Design the rear cap of a sliding air nipper, 2,000 a year, which also forms the cylinder that pulls the tool 3 mm rearward. It closes on a flat plate of 45 by 34 mm, held by M4 screws on 37 by 26 mm; the plate's centre and rear face are the datum. The plate has two 3.1 mm locating holes, 1.9 mm deep, at 14.5 mm to the right, seen from behind, and 9.5 mm up and the point opposite, and a 3 mm air hole 11 mm up, sealed by a 5 × 1.5 mm O-ring and fed from behind through an M5 fitting. The pull axis is 5 mm down: a fixed piston head with an 18 mm seal, then a bush of 11.04 mm diameter and 9 mm length, its 13.5 mm flange starting 12.3 mm back. The spring's room ahead of the head must breathe. A fixed stop screw, 15.5 mm down, has its tip 24.4 mm back at rest. Air is at 0.5 MPa, proof 0.7 MPa.

Two bosses, pegs, pockets and a stop rib on one plate suit a zinc die casting at this volume. The parting lies on the front face. Most outer walls have 1.2° of draft, the port's boss and the pockets 3°, and the inside is cored to a 2.3 mm wall.

The slide boss is 21 mm across and 21.4 mm long, so its rib meets the stop screw after 3 mm. The 18 mm bore is 13.3 mm deep and the 11 mm neck runs on behind it. Both are machined in one set-up, because the piston and the rod's bush must share an axis. At the bore's end the wall is still 1.35 mm, and 0.7 MPa gives 0.7 × 9/1.35 = 4.7 MPa of hoop stress. Four curved pockets keep the neck from becoming a thick lump.

Two cast pegs locate the cap. The O-ring's seat is 1.15 mm deep, a 23% squeeze. A groove 0.8 mm deep in the front face vents the spring's room.

The part in CadQuery (millimetres):

```python
"""Rear cap. The origin is the plate's centre on its rear face; X runs to the right seen from behind, Y up and Z rearward."""

import math

import cadquery as cq

WIDTH, BODY_H, BODY_L, CORNER_R = 45, 34, 34, 4
AXIS_Z = 24
BOLT_Y, BOLT_Z = WIDTH - 2 * CORNER_R, BODY_H - 2 * CORNER_R  # pitches of the corner screws
BOLT_CLEAR = 4.5
BORE_LEAD, LEAD_ANGLE = 0.7, 30  # lead-in of the bores that seals enter
COVER_FRONT = -12
LEAD = 0.3  # lead-in chamfer of the neck and the pegs
PLATE_T = 2.7
PEGS = [(14.5, 9.5), (-14.5, -9.5)]
PEG_D = 3
PEG_L = 1.6
BASE_T = 2.28
LUG_BACK = COVER_FRONT + 75.7
LUG_FRONT = LUG_BACK - BASE_T
PULL_Z, CUT_Z, PULL = 19, 35, 3  # heights of the pull axis and the air port above the tool's mounting face, and the slide's travel
STOP_OUT = 0.3
CAP_X = BODY_L + PLATE_T
CAP_T, CAP_FLANGE, CAP_NOTCH, CAP_NOTCH_R, CAP_FILLET = 6, 2.3, 9.3, 5, 0.5
DRAFT, POCKET_DRAFT = 1.2, 3
BOSS_D = 21
BOSS_L = LUG_FRONT - STOP_OUT - PULL - CAP_X
CAP_WALL, ANVIL_D, VENT_W, VENT_H = 2.3, 3.6, 1.5, 0.8
SLIDE_BORE, SLIDE_DEPTH, NECK_BORE = 18, 13.3, 11
CORE_R, CORE_W, CORE_DEPTH = 7.9, 1.8, 5.5  # pockets that keep the neck's wall even
PORT_D, PORT_L = 9.5, 9
PORT_POCKET, PORT_POCKET_DOWN, PORT_POCKET_DEPTH = (6, 1.5), 4.6, 5  # cores the port's boss
RING_SEAT_D = 8.2
RING_SEAT_DEPTH = 1.15
SLIDE_UP, PORT_UP = PULL_Z - AXIS_Z, CUT_Z - AXIS_Z
PORT_THREAD = 4.5
PORT_CORE = 4.2
FIT_THREAD = 5


def level(body, z):
    """The edges that lie at this height."""
    return body.edges().filter(lambda e: all(abs(v.Z - z) < 0.01 for v in e.Vertices()))


def at(y, z):
    """Workplane on the middle line that faces +Z."""
    return cq.Workplane("XY", origin=(0, y, z))


def facing_front(y, z):
    """Workplane on the middle line that faces -Z, for holes that run rearward."""
    return cq.Workplane(cq.Plane(origin=(0, y, z), xDir=(1, 0, 0), normal=(0, 0, -1)))


def polar(r, angle):
    return r * math.cos(math.radians(angle)), r * math.sin(math.radians(angle))


def cap_outside():
    """All of the cap that the die's cavity forms."""
    plate = cq.Sketch().rect(WIDTH, BODY_H).vertices().fillet(CORNER_R)
    notches = (
        cq.Sketch()
        .rarray(WIDTH, BODY_H, 2, 2)
        .rect(2 * CAP_NOTCH, 2 * CAP_NOTCH)
        .reset()
        .vertices()
        .fillet(CAP_NOTCH_R)
    )
    cap = cq.Workplane("XY").placeSketch(plate).extrude(CAP_T, taper=DRAFT)
    cap = cap.cut(at(0, CAP_T).placeSketch(notches).extrude(CAP_FLANGE - CAP_T, taper=POCKET_DRAFT))
    cap = level(cap, CAP_T).filter(lambda e: e.Center().y > 1 - BODY_H / 2).fillet(CAP_FILLET)
    cap = (
        level(cap, CAP_FLANGE)
        .filter(lambda e: abs(e.Center().x) < WIDTH / 2 - 1 and abs(e.Center().y) < BODY_H / 2 - 1)
        .filter(lambda e: abs(e.Center().x) < BOLT_Y / 2 or abs(e.Center().y) < BOLT_Z / 2)
        .fillet(CAP_FILLET)
    )

    cap = cap.union(at(SLIDE_UP, CAP_T).circle(BOSS_D / 2).extrude(BOSS_L - CAP_T, taper=DRAFT))
    # rib that meets the stop screw
    cap = cap.union(
        at((ANVIL_D - BODY_H) / 2 + 0.2, CAP_T).circle(ANVIL_D / 2).extrude(BOSS_L - CAP_T, taper=DRAFT)
    )
    cap = cap.union(
        at(PORT_UP - PORT_D / 2, CAP_T)
        .slot2D(2 * PORT_D, PORT_D, 90)
        .extrude(PORT_L - CAP_T, taper=POCKET_DRAFT)
    )
    deck = cap.faces("|Z").faces(">Z[-3]").val()
    cap = cap.newObject(deck.innerWires()[0].Edges()).fillet(CAP_FILLET)

    cores = at(SLIDE_UP, BOSS_L)
    inner, outer = CORE_R - CORE_W / 2, CORE_R + CORE_W / 2
    for middle in range(45, 360, 90):
        start, end = middle - 30, middle + 30
        cores = (
            cores.moveTo(*polar(outer, start))
            .threePointArc(polar(outer, middle), polar(outer, end))
            .tangentArcPoint(polar(inner, end), relative=False)
            .threePointArc(polar(inner, middle), polar(inner, start))
            .tangentArcPoint(polar(outer, start), relative=False)
            .close()
        )
    cap = cap.cut(cores.extrude(-CORE_DEPTH, taper=POCKET_DRAFT))
    cap = level(cap, BOSS_L - CORE_DEPTH).fillet(CAP_FILLET)

    cap = cap.cut(
        at(PORT_UP - PORT_POCKET_DOWN, PORT_L)
        .slot2D(*PORT_POCKET)
        .extrude(-PORT_POCKET_DEPTH, taper=POCKET_DRAFT)
    )
    return level(cap, PORT_L - PORT_POCKET_DEPTH).fillet(0.4)


def cap_shell():
    """The cap with its pockets, vent and pegs, before any hole."""
    pockets = (  # cored to an even wall
        cq.Sketch()
        .rect(WIDTH - 2 * CAP_WALL, BODY_H - 2 * CAP_WALL)
        .reset()
        .rarray(BOLT_Y, BOLT_Z, 2, 2)
        .circle(CAP_NOTCH - CORNER_R + CAP_WALL, mode="s")
        .reset()
        .push([(0, SLIDE_UP)])
        .circle(BOSS_D / 2, mode="s")
        .reset()
        .push([(0, SLIDE_UP - BODY_H / 2)])
        .rect(PORT_D + 4, BODY_H, mode="s")
        .reset()
        .rect(RING_SEAT_D + 2, BODY_H, mode="s")
        .clean()
        .reset()
        .vertices()
        .fillet(0.8)
    )
    cap = cap_outside().cut(
        cq.Workplane("XY").placeSketch(pockets).extrude(CAP_T - CAP_WALL, taper=POCKET_DRAFT)
    )
    cap = level(cap, CAP_T - CAP_WALL).fillet(CAP_FILLET)
    # vent of the slide spring's room
    cap = cap.cut(at(SLIDE_UP - BODY_H / 2, 0).box(VENT_W, BODY_H, 2 * VENT_H))
    cap = cap.union(
        cq.Workplane("XY").pushPoints(PEGS).circle(PEG_D / 2).extrude(-PEG_L, taper=POCKET_DRAFT)
    )
    return level(cap, -PEG_L).chamfer(LEAD)


result = (
    cap_shell()
    .copyWorkplane(facing_front(SLIDE_UP, 0))
    .cskHole(SLIDE_BORE, SLIDE_BORE + 2 * BORE_LEAD, 2 * LEAD_ANGLE, SLIDE_DEPTH)
    .copyWorkplane(facing_front(SLIDE_UP, SLIDE_DEPTH))
    .cskHole(NECK_BORE, NECK_BORE + 2 * LEAD, 2 * LEAD_ANGLE)
    .copyWorkplane(facing_front(PORT_UP, 0))
    .cboreHole(PORT_CORE, RING_SEAT_D, RING_SEAT_DEPTH)
    .copyWorkplane(at(PORT_UP, PORT_L))
    .hole(FIT_THREAD, PORT_THREAD)
    .copyWorkplane(at(0, CAP_T))
    .rarray(BOLT_Y, BOLT_Z, 2, 2)
    .hole(BOLT_CLEAR)
)
```
